In a 96-channel dispenser, this carriage joins four rail blocks, a drive arm and the horizontal plate that moves all plungers. Measured from its lower edge and centre line, the blocks behind it have M3 threads, 4.5 deep, at x = ±13 and ±38, heights 11.5, 31.5, 54.5 and 74.5; the arm, also behind, takes M5 screws at x = 0, heights 63 and 76. The plunger plate lies on top at height 86, with M5 screws at x = ±21, 13.5 from the back face, and x = ±30, 4.5 from it, and 4 mm pins at x = ±39.5, 4.5 from it. Seal drag of 300 N acts on that plate 64.5 ahead of the back face. The carriage runs in an opening 95 wide, with fixed parts 19.5 ahead of its back face; the yearly need is 150.

The hard joint is the top one. When the plungers go down, the drag of 300 N lifts the plate 64.5 mm ahead of the carriage's rear edge, a moment of 19 N·m. Shared by the two screw rows, it pulls 645 N on each forward screw, which an M5 carries easily. The carriage is 18 mm thick, which leaves 4.5 mm from the forward row to the front face, and 1.5 mm of running room.

It is milled from 6061-T6, 92 wide, so it clears the opening by 1.5 mm per side.

All screws for blocks and arm go in from the front, in deep counterbores. These leave 8.5 mm under the M3 heads, so a 12 mm screw enters the block by 3.5 mm and cannot bottom. Under the M5 heads 6.5 mm is left.

The top threads take 13.5 mm of screw. They fit because x = 21 and 30 lie between the counterbores at 13 and 38. The pins are pressed into reamed holes in the same face.

CAD program (build123d, mm):

```python
"""Plunger carriage, drawn lying on its back.

x runs from the centre line, y is the height above the lower edge, and z the distance ahead of the back face.
So DOWN points to the back face here, and FRONT to the lower edge.
"""

from build123d import *

DOWN = (0, 0, -1)
FRONT = (0, -1, 0)
SIDES = (-1, 1)
PITCH = {2.5: 0.45, 3: 0.5, 4: 0.7, 5: 0.8, 6: 1.0, 8: 1.25}
CLEARANCE = {2.5: 2.9, 3: 3.4, 4: 4.5, 5: 5.5, 6: 6.6}
COUNTERBORE = {3: 6.2, 4: 8.2, 5: 9.5, 6: 11.0}
DOWEL_D = 4
DOWEL_L = 12
DOWEL_TIGHT = 3.98
UPRIGHT_Y = 31
RAIL_X = 25.5
RAIL_SEAT = 0.5
BLOCK_H = 16
BLOCK_HOLES = (25, 20)
DRIVE_RISE = (0, 245)
LIFT_DOWN, PLUNGER_DOWN = 38, 2
TAIL_TOP = 35
ARM_H = 24
ARM_SCREW = 6.5
STOP_LOW = 5
ARM_Z = [TAIL_TOP + STOP_LOW + ARM_H / 2 + rise + down for rise, down in zip(DRIVE_RISE, (LIFT_DOWN, PLUNGER_DOWN))]
CARRIAGE_HALF, CARRIAGE_H, CARRIAGE_T, CARRIAGE_Z = 46, 86, (12, 18), (64, 229.5)
BLOCK_GRIP, ARM_GRIP = 8.5, 6.5  # what is left of a carriage under the heads of its screws
CARRIAGE_BACK = UPRIGHT_Y + RAIL_SEAT - BLOCK_H
BLOCK_Z = (CARRIAGE_H / 4, 3 * CARRIAGE_H / 4)
PLUNGER_SCREWS, PLUNGER_DOWELS = [(s * x, y) for s in SIDES for x, y in ((21, 2), (30, 11))], [(s * 39.5, 11) for s in SIDES]


def shape(*corners):
    """A flat outline through corners (x, y) or (x, y, radius)."""
    with BuildSketch() as sketch:
        Polygon(*[c[:2] for c in corners], align=None)
        for x, y, radius in (c for c in corners if len(c) > 2 and c[2]):
            fillet(sketch.vertices().sort_by_distance((x, y, 0))[0], radius)
    return sketch.sketch


def rect(x0, x1, y0, y1, radius=0):
    x0, x1 = sorted((x0, x1))
    return shape((x0, y0, radius), (x1, y0, radius), (x1, y1, radius), (x0, y1, radius))


def pad(sketch, low, high, plane=Plane.XY, mode=Mode.ADD):
    extrude(plane.offset(low) * sketch, amount=high - low, dir=plane.z_dir, mode=mode)


def on(points, z):
    return [(x, y, z) for x, y in points]


def drill(points, way, *steps, sink=0):
    """Holes from points along way; steps are (diameter, depth); sink is the mouth of a 90 degree countersink."""
    with Locations(*[Plane(p, z_dir=way) for p in points]):
        for d, depth in steps:
            Cylinder(d / 2, depth, align=(Align.CENTER, Align.CENTER, Align.MIN), mode=Mode.SUBTRACT)
        if sink:
            Cone(sink / 2, 0, sink / 2, align=(Align.CENTER, Align.CENTER, Align.MIN), mode=Mode.SUBTRACT)


def tap(points, way, d, through=0, engaged=0):
    """Tapped holes: through that thickness, or blind for a screw that goes in so far."""
    if through:
        drill(points, way, (d, through))
    else:
        drill(points, way, (d, engaged + 1.6 * PITCH[d]), (d - PITCH[d], engaged + 3.4 * PITCH[d]))


def clear(points, way, d, through, counterbore=0):
    drill(points, way, (CLEARANCE[d], through), *([(COUNTERBORE[d], counterbore)] if counterbore else []))


def dowel_seat(points, way, through=0):
    """Reamed holes that a dowel is pressed into, blind or through that thickness."""
    drill(points, way, (DOWEL_TIGHT, through or DOWEL_L / 2 + 1), sink=DOWEL_D + 0.6)


BLOCK_SCREWS = [(s * RAIL_X + i * BLOCK_HOLES[0] / 2, z + j * BLOCK_HOLES[1] / 2) for s in SIDES for z in BLOCK_Z for i in SIDES for j in SIDES]


def carriage(axis):
    thick = CARRIAGE_T[axis]
    pad(rect(-CARRIAGE_HALF, CARRIAGE_HALF, 0, CARRIAGE_H), 0, thick)
    clear(on(BLOCK_SCREWS, thick), DOWN, 3, thick, thick - BLOCK_GRIP)
    clear([(0, ARM_Z[axis] - CARRIAGE_Z[axis] + s * ARM_SCREW, thick) for s in SIDES], DOWN, 5, thick, thick - ARM_GRIP)


with BuildPart() as part:
    carriage(1)
    tap([(x, CARRIAGE_H, CARRIAGE_BACK - y) for x, y in PLUNGER_SCREWS], FRONT, 5, engaged=13.5)
    dowel_seat([(x, CARRIAGE_H, CARRIAGE_BACK - y) for x, y in PLUNGER_DOWELS], FRONT)

result = part.part
```
